This part connects a turbocharger's turbine outlet to the exhaust pipe of a standby generator, and it must stay gas-tight through heating and cooling.

The turbine's outlet face is upright, 148 mm in diameter, with an 88 mm port. It has four M8 threads on a 124 mm circle, at 45° to the horizontal. A 0.8 mm metal gasket, 148 mm outside and 90 mm inside, lies on that face. From the other side comes a mild steel tube, 96 mm outside with a 2 mm wall; its end stops 2 mm short of the gasket.

The tube is an elbow that also carries the silencer. Together they weigh about 11.5 kg, and their weight acts 159 mm in front of the turbine's face. The silencer has no other support. Sixty a year.

The joint needs a flat ring that takes four bolts and can be welded to the tube. Mild steel S235 welds readily to the mild steel elbow, and a laser cuts the outline and all holes without tooling.

The silencer's weight tips the joint with 11.5 × 9.81 × 0.159 = 17.9 N·m. The bolt rows are 88 mm apart, so each upper bolt gains only about 100 N. Strength is no issue; flatness is. The ring is 9.5 mm thick so that it stays flat on the gasket between bolts and while the weld shrinks.

The bore is 96.2 mm, so the tube slips in with 0.2 mm of play. Because the tube stops 2 mm short, a weld at its end stays below the gasket face. Four 9 mm holes take the M8 bolts. Between a bolt head's corners and the tube there are 6.5 mm for the outer weld.

CAD program (FreeCAD, mm):

```python
"""Exhaust flange."""

import math
import FreeCAD as App
import Part
from FreeCAD import Vector

T95 = 9.53
CLEAR = {4: 4.5, 5: 5.5, 6: 6.6, 8: 9, 10: 11, 12: 13.5, 16: 17.5, 24: 26}  # clearance holes
X = Vector(1, 0, 0)


def polar(radius, angle):
    return radius * math.cos(math.radians(angle)), radius * math.sin(math.radians(angle))


def circle_of(diameter, count, start=0.0):
    return [polar(diameter / 2, start + k * 360 / count) for k in range(count)]


OUTLET_HOLES = circle_of(124, 4, 45)
EXHAUST_D_PIPE = 96

flange = Part.makeCylinder(148 / 2, T95, Vector(-T95, 0, 0), X)
bore = Part.makeCylinder((EXHAUST_D_PIPE + 0.2) / 2, T95 + 2, Vector(-T95 - 1, 0, 0), X)
holes = [Part.makeCylinder(CLEAR[8] / 2, T95 + 2, Vector(-T95 - 1, y, z), X) for y, z in OUTLET_HOLES]

result = flange.cut([bore] + holes)
Part.show(result)
```
